We need a rope sheave for a small air hoist, two per machine and 160 a year. The rope is 4 mm, 7 x 19 steel wire. In the worst place it wraps the sheave by half a turn and pulls 1,693 N on each side, so the axle takes 3.4 kN.

The sheave runs on two 6002 bearings (15 x 32 x 9 mm) set side by side. Their inner rings are held between 20 mm collars. The fork around it is 22.4 mm wide inside, with its floor 42 mm from the axle's centre. The second sheave's fork, at the arm's tip, is as wide, but its end wall is 43 mm from that centre and meets the sides in upright corners of 6.5 mm radius. In both, the bearings and collars can slide 0.2 mm either way. Dowels that keep a slack rope in place stand 40.9 mm from that centre. Everything works inside a closed steel tube where coolant mist can get in, and the rope should last as long as the space allows.

Rope life grows with the bending diameter, so the rim takes nearly all the room: 80 mm, which leaves 0.9 mm to the dowels. That gap is far less than the rope's 4 mm, so a slack rope can't slip out. The rope's centre runs on 74 mm, 18.5 times its diameter.

The groove has a 2.1 mm radius, just over the rope's own, so it supports the rope without pinching it. Its flanks open by 20 degrees each, and the rim stands 1 mm above the rope.

The width is 21 mm, 0.7 clear of the fork's flat sides. In the rounded corners of the tip's fork, a rim with 1 mm chamfers would clear by only 0.18 mm, and nothing would be left of that once the sheave has slid 0.2 mm to one side, so it could rub. Both rim chamfers are therefore 2 mm; that leaves 0.5 mm there, and 0.3 mm after the slide. The bore is 0.02 mm under the bearings' size for a press fit. A lip 1.5 mm thick at one end stops both bearings, which go in from the other. Groove and seat are turned in one chucking, so the rope runs true. C45 bar stands the wire's pressure, and zinc plating the mist.

The part in CadQuery (millimetres):

```python
"""Sheave."""

from math import cos, radians, sin, tan
import cadquery as cq

CUP_FIT = 0.02
ROPE_D, SHEAVE_D, SHEAVE_PITCH_R, SHEAVE_W, SHEAVE_LIP, GROOVE_R, GROOVE_FLANK = 4, 80, 37, 21, 1.5, 2.1, 20
SHEAVE_BEARING = (15, 32, 9)


def rope_groove(pitch_r, rim_d):
    """A round-bottomed groove whose flanks open toward the rim."""
    centre, a, out = pitch_r - ROPE_D / 2 + GROOVE_R, radians(GROOVE_FLANK), rim_d / 2 + 1
    r, z = centre - GROOVE_R * sin(a), GROOVE_R * cos(a)
    mouth = z + (out - r) * tan(a)
    return (
        cq.Workplane("XZ")
        .moveTo(r, -z)
        .threePointArc((centre - GROOVE_R, 0), (r, z))
        .lineTo(out, mouth)
        .lineTo(out, -mouth)
        .close()
    )


seat, half = SHEAVE_BEARING[1] - CUP_FIT, SHEAVE_W / 2
seat_r, lip_r, rim_r = seat / 2, (seat - 4) / 2, SHEAVE_D / 2

# the rim's chamfers clear the rounded corners of the tip's fork
sheave = (
    cq.Workplane("XZ")
    .polyline([
        (lip_r, -half),
        (rim_r - 2, -half),
        (rim_r, -half + 2),
        (rim_r, half - 2),
        (rim_r - 2, half),
        (seat_r + 0.7, half),
        (seat_r, half - 0.7),
        (seat_r, SHEAVE_LIP - half),
        (lip_r, SHEAVE_LIP - half),
    ])
    .close()
    .revolve(360, (0, 0, 0), (0, 1, 0))
)
groove = rope_groove(SHEAVE_PITCH_R, SHEAVE_D).revolve(360, (0, 0, 0), (0, 1, 0))

result = sheave.cut(groove)
```
